- Carries the rotor of a hoist motor and passes its torque to a separate drive shaft.
- Datum: the end face of the rotor core on the gearing side. Distances into the core are positive.
- Core: 24 mm bore, from 0 to 86 mm.
- Ball bearings: 20 x 42 x 12 from -19 to -7 mm, and 15 x 35 x 11 from 102 to 113 mm.
- The drive shaft enters from the gearing side through the first bearing. Its spline has 16 teeth of module 0.8, is 14.4 mm over the tips, and lies from -10 to 5 mm.
- Torque: 5.0 N m running and 11 N m at pull-out. When the brake stops a rising load, the spline sees up to 14 + 5 = 19 N m. A hanging load puts torque on the spline in the same direction whether it rises or sinks; the torque reverses when the brake stops a sinking load, and when an empty hook is driven down.
- 1,725 rpm, indoors, 12,000 a year.

The drive shaft plugs in through the first bearing, so this shaft must be hollow exactly where its bearing seat limits the outside.

It is turned from C45 bar, which can be induction hardened in the splined socket, where reversing torque would wear soft flanks. The seats are ground.

The thinnest wall lies in the 19.4 mm grinding relief, round a spline 14.6 mm across its roots. All 19 N m there would give 19,000 x 9.7 / 9,400 = 20 MPa, so the 20 mm bearing is large enough. A plain mouth, 15 mm wide and 8 mm deep, lets the 14.4 mm spline in before the teeth have to meet. The pilot hole runs 4 mm past the teeth, to give the broach an end.

The core's seat is 24.05 mm, a press of 0.05 mm. Its last 3 mm are 23.8 mm across and guide the shaft into the core, until a 26 mm collar stops it. Behind the core, a length 20 mm across forms the shoulder for the second bearing.

CAD program (CadQuery, mm):

```python
"""Rotor shaft, along Z. The brief's datum, the core's end face on the gearing side, lies at Z = 77; the core runs from there toward +Z."""

import math
import cadquery as cq

NECK_R = 1
BACKLASH = 0.06
BEARINGS = {6004: (20, 42, 12), 6007: (35, 62, 14), 6202: (15, 35, 11), 6207: (35, 72, 17), 6302: (15, 42, 13)}
TIGHT = 0.012
ROTOR_BEARING_X = 58
END_BEARING_X = 179
MOTOR_SPLINE = (0.8, 16, 0)
MOTOR_SPLINE_X = (67, 82)
STATOR_X = 77
STACK = 86
STATOR_END = STATOR_X + STACK
ROTOR_SEAT = 24
ROTOR_PRESS = 0.05


def polar(r, angle):
    return r * math.cos(math.radians(angle)), r * math.sin(math.radians(angle))


def turned(points):
    """Revolves a profile of (radius, z) about Z."""
    return cq.Workplane("XZ").polyline(points).close().revolve(360, (0, 0), (0, 1))


def slope(angle):
    return math.tan(math.radians(angle))


def drilled(d, start, end, angle=140):
    """A blind hole that ends in the drill's point."""
    return turned([(0, start), (d / 2, start), (d / 2, end), (0, end + d / 2 * slope(90 - angle / 2))])


def shaft(start, steps, lead=0.5):
    """A stepped round from start upward with both ends chamfered. A step is (diameter, up to)."""
    points, z = [(0, start)], start
    for d, end in steps:
        points += [(d / 2, z), (d / 2, end)]
        z = end
    return turned([*points, (0, z)]).faces("<Z or >Z").edges().chamfer(lead)


def tip_diameter(module, count, shift):
    return module * (count + 2 + 2 * shift)


def tooth_gap(module, count, shift, backlash=BACKLASH):
    """The gap between involute teeth of 20 degrees, from the base circle outward, on +X."""
    pitch, pressure = module * count / 2, math.radians(20)
    base, top = pitch * math.cos(pressure), pitch + module * (1.2 + shift)
    half = (math.pi / 2 - 2 * shift * math.tan(pressure) + backlash) / count - math.tan(pressure) + pressure
    radii = [base + (top - base) * f for f in (0, 0.1, 0.3, 0.6, 1)]
    flank = [(r, math.degrees(half + math.tan(math.acos(base / r)) - math.acos(base / r))) for r in radii]
    right = [polar(r, -angle) for r, angle in flank]
    left = [polar(r, angle) for r, angle in reversed(flank)]
    return (
        cq.Workplane("XY")
        .moveTo(*right[0])
        .spline(right[1:], includeCurrent=True)
        .threePointArc((top, 0), left[0])
        .spline(left[1:], includeCurrent=True)
        .close()
    )


def splined_hole(spline, start, end):
    """The inner spline that is broached from a bore."""
    count = spline[1]
    body = cq.Workplane("XY").circle(tip_diameter(*spline) / 2 + 0.15 * spline[0]).extrude(end - start)
    gap = tooth_gap(*spline, -BACKLASH).extrude(end - start)
    for i in range(count):
        body = body.cut(gap.rotate((0, 0, 0), (0, 0, 1), (i + 0.5) * 360 / count))
    return body.translate((0, 0, start))


ROTOR_SHOULDER = ROTOR_BEARING_X + BEARINGS[6004][2]
ROTOR_SHAFT = (ROTOR_BEARING_X, [(20 + TIGHT, ROTOR_SHOULDER - 2), (19.4, ROTOR_SHOULDER), (26, STATOR_X), (23.4, STATOR_X + 2), (ROTOR_SEAT + ROTOR_PRESS, STATOR_END - 3),
                                 (ROTOR_SEAT - 0.2, STATOR_END), (20, END_BEARING_X), (14.4, END_BEARING_X + 2), (15 + TIGHT, END_BEARING_X + BEARINGS[6202][2])])
SOCKET_MOUTH = (15, ROTOR_BEARING_X, MOTOR_SPLINE_X[0] - 1)
SOCKET_PILOT, SOCKET_END = (12.1, ROTOR_BEARING_X, MOTOR_SPLINE_X[1] + 6), MOTOR_SPLINE_X[1] + 2

# the neck's radius at the foot of the rotor seat
neck_foot = cq.selectors.BoxSelector((-10.5, -10.5, STATOR_END - 0.5), (10.5, 10.5, STATOR_END + 0.5), boundingbox=True)

result = (
    shaft(*ROTOR_SHAFT)
    .edges(neck_foot)
    .fillet(NECK_R)
    .cut(splined_hole(MOTOR_SPLINE, SOCKET_MOUTH[2], SOCKET_END))
    .cut(drilled(*SOCKET_MOUTH))
    .cut(drilled(*SOCKET_PILOT))
)
```
